Needed: 400 a year of the link between a robot's shoulder and elbow, whose axes are parallel and 780 mm apart. Its lower end bolts to a reducer's output, 160 mm across with eighteen M10 on 132 mm. Its upper end holds the case of another, with a 160 mm pilot and sixteen M8 on 175 mm; that seat lies 10 mm further outboard, and both seats face inboard. A 36 mm cable conduit has to run from hub to hub under cover. The link also carries the elbow's stop block, on two M12 52 mm apart, and takes a 10 mm gauge pin for each of its two joints, by which that joint is mastered. The link swings from 90° back to 155° forward of upright. Two fixed pins with 35 mm sleeves, 135 mm from the shoulder axis at 107° back and at 180°, must stop it just beyond. The shoulder drive's peak is 3,000 N m, and bending of the link adds directly to the error at the tool.

A closed tube is the stiffest way to join the hubs, and its hollow houses the conduit. I cast it in ductile iron, which is more than twice as stiff as aluminium, in sand round cores.

The tube is 103 mm deep and 116 mm wide at the waist, with 8 mm walls. Its two flanks alone give 2 × 8 × 80 × 54² = 3.7 million mm⁴, so 3,000 N m causes 3,000,000 × 58 / 3,700,000 = 47 MPa. It widens to 200 mm at the shoulder, to cover the reducer's 160 mm output.

Over each hub the outer wall is scooped away. A driver reaches the output screws through the lower scoop, and the conduit enters there and leaves by the upper one.

A cast lug, 48 × 36 mm, stands at the pins' radius. Its flanks meet the sleeves at about 93° back and 158° forward. The wall behind it is thickened to take the blow.

The part in CadQuery (millimetres):

```python
"""Lower arm. The shoulder axis, J2, runs along y through the origin, and z runs up to the elbow axis, J3. Inboard is +y; the lower seat lies at y = -105."""

import math
import cadquery as cq

ARM_LENGTH = 780  # J2 to J3
ELBOW_OFFSET = 140  # J3 to J4
STOCK = 3  # machining allowance on castings
DRAFT, BLEND = 1.5, 4  # degrees, and the radius in a casting's inside corners
SQUEEZE = 0.2  # of an O-ring between two faces
LEAD_IN = 0.5  # chamfer on bores and spigots
ZERO_PIN = 10
PITCH = {3: 0.5, 4: 0.7, 5: 0.8, 6: 1, 8: 1.25, 10: 1.5, 12: 1.75}
CLEARANCE = {3: 3.4, 4: 4.5, 5: 5.5, 6: 6.6, 8: 9, 10: 11, 12: 13.5}
COUNTERBORE = {3: 6.5, 4: 8, 5: 9.5, 6: 11, 8: 14, 10: 17.5, 12: 20}
DRILL_POINT = 140

# J2 reducer: output face and its screws
J2_OUT, J2_OUT_D = 44, 160
J2_OUT_PCD, J2_OUT_COUNT, J2_OUT_SCREW = 132, 18, 10
# J3 reducer: case screws and pilot
J3_PCD, J3_COUNT, J3_SCREW = 175, 16, 8
J3_PILOT, J3_DEPTH = 160, 12
OUTPUT_RING = (80, 3)
CONDUIT_D = 36
CLAMP_REACH = CONDUIT_D / 2 + 12
PLUG_D = 10
PLUG_PITCH = 1


def circle(centre, pcd, count, start=0):
    """The points of a bolt circle."""
    x, y, z = centre
    angles = [math.radians(start + 360 * k / count) for k in range(count)]
    return [(x + pcd / 2 * math.cos(a), y, z + pcd / 2 * math.sin(a)) for a in angles]


J2_SEAT = -61
J2_STOP_R = 135
J2_ZERO_R = 128  # the lower arm is mastered upright
ARM_INNER, ARM_PARTING, ARM_CROWN, ARM_WALL = 112, 128, 215, 8  # toward -y
ARM_WIDEST, ARM_FLAT = (100, 58, 80), (50, 31, 36)  # half widths at shoulder, waist and elbow: at the parting, and of the flat crown
ARM_WAIST_Z, ARM_WAIST_R = 385, 1500
ARM_FLANK = [(0, 0), (0.42, 0.07), (0.75, 0.3), (0.93, 0.65), (1, 1)]  # from parting to crown: share of the height, share of the narrowing
LOWER_SCOOP = [(115, 217), (107, 206), (88, 195), (55, 182), (0, 164), (-50, 153), (-110, 147)]  # z, height of the rim
UPPER_SCOOP = [(581, 217), (589, 206), (608, 195), (650, 180), (700, 166), (ARM_LENGTH, 154), (870, 148)]
ARM_PADS, ARM_PAD_SIZE, ARM_PAD_Y, ARM_PAD_HOLES = (164, 496), (80, 32), -219, 34
J2_OUTPUT_Y, J2_FLOOR = J2_SEAT - J2_OUT, -130
J3_SEAT, J3_FLANGE_Y, J3_CAP_Y = -115, -136, -145
J3_PORTS = circle((0, J3_CAP_Y - 3, ARM_LENGTH), 92, 3, 60)
CLAMP_Y, CLAMP_Z = -150, (90, 668)  # conduit clamps
J2_LUG, J2_LUG_Y, J2_LUG_PAD = (-15, 33, J2_STOP_R - 17, J2_STOP_R + 19), -84, (-46, 50, 60, 178)  # the lug that meets the stop pins, and the thick wall behind it
J3_STOP_Y = -110
J3_STOP_SCREWS = [(-52, 632), (0, 632)]
STOP_LUG = (114, -147, 30)
J3_ZERO_ANGLE = 60
J3_ZERO_AT = (
    cq.Location((0, 0, ARM_LENGTH), (0, 1, 0), J3_ZERO_ANGLE)
    * cq.Location((STOP_LUG[0], -ARM_INNER, STOP_LUG[1] + ELBOW_OFFSET))
).toTuple()[0]


def side(y):
    """A side view at that y: a sketch's x and y are the piece's x and z."""
    return cq.Workplane("XZ", origin=(0, y, 0))


def corners_of(x0, x1, y0, y1, r):
    """A rounded rectangle, as circles for outline."""
    return [(x0 + r, y0 + r, r), (x1 - r, y0 + r, r), (x1 - r, y1 - r, r), (x0 + r, y1 - r, r)]


def tangents(circles, inset=0):
    """Start, middle and end of the arc on each circle (x, y, r) of an anticlockwise outline; r < 0 is a hollow corner."""
    normals = [
        math.atan2(b[1] - a[1], b[0] - a[0]) - math.acos((a[2] - b[2]) / math.dist(a[:2], b[:2]))
        for a, b in zip(circles, circles[1:] + circles[:1])
    ]
    arcs = []
    for k, (x, y, r) in enumerate(circles):
        sweep = (normals[k] - normals[k - 1]) % math.tau - math.tau * (r < 0)
        arcs.append([
            (x + (r - inset) * math.cos(a), y + (r - inset) * math.sin(a))
            for a in (normals[k - 1], normals[k - 1] + sweep / 2, normals[k])
        ])
    return arcs


def outline(view, circles, inset=0):
    """The closed wire of arcs on those circles and the tangents between them."""
    first, *others = tangents(circles, inset)
    view = view.moveTo(*first[0]).threePointArc(first[1], first[2])
    for start, middle, end in others:
        view = view.lineTo(*start).threePointArc(middle, end)
    return view.close()


def boss(profile, height, edge=0, draft=DRAFT):
    """A cast boss on a side view, drafted, with a round top edge; a negative height stands on the view's back."""
    part = profile.extrude(abs(height), taper=draft)
    if edge:
        part = part.faces("<Y").edges().fillet(edge)
    if height < 0:
        part = part.mirror("XZ", profile.plane.origin.toTuple())
    return part


def round_body(profile, at=(0, 0, 0)):
    """A round piece about y, from corners (r, y)."""
    return cq.Workplane("XY").polyline(profile).close().revolve(360, (0, 0, 0), (0, 1, 0)).translate(at)


def seat(at, d, depth, lead=LEAD_IN):
    """A round recess or bore in a face that looks toward +y."""
    r = d / 2
    mouth = [(r, -lead), (r + lead, 0)] if lead else [(r, 0)]
    return round_body([(0, -depth), (r, -depth), *mouth, (0, 0)], at)


def flat(at, size, stock=12):
    """A milled face that looks toward +y: all stock over it goes, within size."""
    return cq.Workplane("XY").box(size[0], stock, size[1], centered=(True, False, True)).translate(at)


def holes(way, at, d, depth, thread=0, pitch=0, head=()):
    """Holes in a face that looks toward way, tapped as deep as thread; head is a counterbore over the face: diameter, height."""
    r = d / 2
    core = r - pitch / 2
    wall = [(core, -thread), (r, -thread)] if thread else []
    top = [(r, 0), (head[0] / 2, 0), (head[0] / 2, head[1]), (0, head[1])] if head else [(r, 0), (0, 0)]
    tip = -depth - core / math.tan(math.radians(DRILL_POINT / 2))
    drill = round_body([(0, tip), (core, -depth), *wall, *top])
    if way == "-Y":
        drill = drill.rotate((0, 0, 0), (1, 0, 0), 180)
    return cq.Workplane("XY").pushPoints(at).eachpoint(lambda place: drill.val().moved(place))


def tapped(way, at, d, thread, pitch=0, head=()):
    pitch = pitch or PITCH[d]
    return holes(way, at, d, thread + math.ceil(3 * pitch), thread, pitch, head)


def clear(way, at, d, depth, sunk=0):
    """Clearance holes for screws of size d, whose heads bear at the points, sunk so deep."""
    return holes(way, at, CLEARANCE[d], depth + 1, head=(COUNTERBORE[d], sunk) if sunk else ())


def arm_outline(view, share, inset):
    """The lower arm seen from the side, that share of the way from its widest to its crown."""
    shoulder, waist, elbow = (a + (b - a) * share for a, b in zip(ARM_WIDEST, ARM_FLAT))
    hollow = waist + ARM_WAIST_R
    return outline(
        view,
        [(0, 0, shoulder), (hollow, ARM_WAIST_Z, -ARM_WAIST_R), (0, ARM_LENGTH, elbow), (-hollow, ARM_WAIST_Z, -ARM_WAIST_R)],
        inset,
    )


def arm_tube(wall):
    """The lower arm's tube, less wall all round."""
    height = ARM_CROWN - wall - ARM_PARTING
    sections = [
        arm_outline(side(-ARM_PARTING - rise * height), share, wall * (1 - share / 2)).val()
        for rise, share in ARM_FLANK
    ]
    back = boss(arm_outline(side(-ARM_PARTING), 0, wall), ARM_INNER + wall - ARM_PARTING, 12 - wall * 0.8, 3)
    return cq.Workplane(obj=cq.Solid.makeLoft(sections)).union(back)


def scoop(points, beyond):
    """What is left off the tube over a hub."""
    edge = [(-height, z) for z, height in points]
    return (
        cq.Workplane("YZ")
        .spline(edge)
        .lineTo(-beyond, edge[-1][1])
        .lineTo(-beyond, edge[0][1])
        .close()
        .extrude(120, both=True)
    )


# the casting's outside
skin = (
    arm_tube(0)
    .cut(scoop(LOWER_SCOOP, 240))
    .cut(scoop(UPPER_SCOOP, 240))
    .union(boss(side(-ARM_PARTING).circle(92), -(ARM_PARTING + J2_OUTPUT_Y + 5 + STOCK)))
    .union(boss(side(-ARM_PARTING).moveTo(0, ARM_LENGTH).circle(95), -J3_FLANGE_Y - ARM_PARTING, 2))
    .union(boss(side(-ARM_PARTING).moveTo(0, ARM_LENGTH).circle(95), -(ARM_PARTING + J3_SEAT + STOCK + 1)))
)

# the stop lug, with a fillet where it meets the arm's inner face
skin = (
    skin.union(boss(outline(side(-ARM_INNER - 4), corners_of(*J2_LUG, 7)), -(ARM_INNER + 4 + J2_LUG_Y), 3))
    .edges(
        cq.selectors.BoxSelector(
            (J2_LUG[0] - 1, -ARM_INNER - 1, J2_LUG[2] - 1),
            (J2_LUG[1] + 1, -ARM_INNER + 1, J2_LUG[3] + 1),
            boundingbox=True,
        )
    )
    .fillet(BLEND)
)

skin = skin.union(
    boss(
        outline(side(-ARM_INNER - 14), [(x, z, 13) for x, z in J3_STOP_SCREWS]),
        -(ARM_INNER + 14 + J3_STOP_Y + STOCK),
    )
)
for z in ARM_PADS:
    pad = corners_of(-ARM_PAD_SIZE[0] / 2, ARM_PAD_SIZE[0] / 2, z - ARM_PAD_SIZE[1] / 2, z + ARM_PAD_SIZE[1] / 2, 12)
    skin = skin.union(boss(outline(side(-ARM_CROWN + 14), pad), -ARM_PAD_Y - ARM_CROWN + 14 + STOCK, draft=3))

# the room inside
INNER = -ARM_INNER - 3
room = (
    arm_tube(ARM_WALL)
    .cut(boss(side(INNER).circle(98), -J2_FLOOR + INNER))
    .cut(boss(side(INNER).moveTo(0, ARM_LENGTH).circle(95), -J3_FLANGE_Y + INNER))
    .cut(boss(side(INNER).moveTo(0, ARM_LENGTH).circle(68), -J3_CAP_Y + INNER, 6, 4))
)
for x, y, z in J3_PORTS:
    room = room.cut(boss(side(INNER).moveTo(x, z).circle(12), -y + INNER + 2, 1, 3))
room = room.cut(boss(outline(side(INNER), [(x, z, 14) for x, z in J3_STOP_SCREWS]), 15, 2, 3))
room = room.cut(boss(outline(side(INNER), corners_of(*J2_LUG_PAD, 24)), -J2_FLOOR + INNER, 0, 10))
for z in CLAMP_Z:
    room = room.cut(boss(side(INNER).moveTo(CLAMP_REACH, z).circle(10), -CLAMP_Y + INNER + 2, 0, 3))

grease_room = (
    round_body(
        [(0, J3_FLANGE_Y), (58, J3_FLANGE_Y), (60, J3_SEAT + STOCK + 1), (59, J3_SEAT + 25), (0, J3_SEAT + 25)],
        (0, 0, ARM_LENGTH),
    )
    .faces("<Y")
    .edges()
    .fillet(5)
)

arm = skin.cut(room).cut(grease_room)

# J2 rim, seat, relief and ring recess; the grease holds the ring against its wall
arm = (
    arm.cut(flat((0, J2_OUTPUT_Y + 5, 0), (200, 200)))
    .cut(seat((0, J2_OUTPUT_Y + 5, 0), J2_OUT_D, 5))
    .cut(seat((0, J2_OUTPUT_Y, 0), 60, 8, 0))
    .cut(seat((0, J2_OUTPUT_Y, 0), OUTPUT_RING[0] + 2 * OUTPUT_RING[1], (1 - SQUEEZE) * OUTPUT_RING[1], 0))
)

# J3 face, pilot and case screws
arm = (
    arm.cut(seat((0, J3_SEAT + 5, ARM_LENGTH), 194, 5, 0))
    .cut(seat((0, J3_SEAT, ARM_LENGTH), J3_PILOT, J3_DEPTH + 1, 1))
    .cut(tapped("+Y", circle((0, J3_SEAT, ARM_LENGTH), J3_PCD, J3_COUNT), J3_SCREW, 24))
)

# tooling holes and zero holes
TOOLING = [(x, -ARM_INNER, z) for x, z in ((-36, 100), (-16, 101), (-30, 660), (5, 660))]
arm = (
    arm.cut(clear("+Y", TOOLING, 6, -J2_FLOOR - ARM_INNER + 1))
    .cut(holes("+Y", [(0, J2_LUG_Y, J2_ZERO_R)], ZERO_PIN, 14))
    .cut(holes("+Y", [J3_ZERO_AT], ZERO_PIN, ARM_WALL + 2))
)

# stop face and stop screws
arm = (
    arm.cut(flat((-26, J3_STOP_Y, J3_STOP_SCREWS[0][1]), (90, 30), 6))
    .cut(tapped("+Y", [(x, J3_STOP_Y, z) for x, z in J3_STOP_SCREWS], 12, 24))
)

# pads and pad holes
for z in ARM_PADS:
    arm = arm.cut(flat((0, ARM_PAD_Y - 12, z), (90, 40), 12))
arm = arm.cut(tapped("-Y", [(x * ARM_PAD_HOLES / 2, ARM_PAD_Y, z) for x in (-1, 1) for z in ARM_PADS], 8, 16))

# output screws, grease ports and clamp screws
OUTPUT_SCREWS = circle((0, J2_FLOOR + 2, 0), J2_OUT_PCD, J2_OUT_COUNT, 180 / J2_OUT_COUNT)
result = (
    arm.cut(clear("-Y", OUTPUT_SCREWS, J2_OUT_SCREW, 28, 4))
    .cut(tapped("-Y", J3_PORTS, PLUG_D, 12 + 2, PLUG_PITCH, head=(17.5, 4)))
    .cut(tapped("-Y", [(0, J2_FLOOR + 2, -18)], PLUG_D, 15 + 2, PLUG_PITCH, head=(17.5, 4)))
    .cut(tapped("-Y", [(CLAMP_REACH, CLAMP_Y, z) for z in CLAMP_Z], 6, 14, head=(22, 4)))
)
```
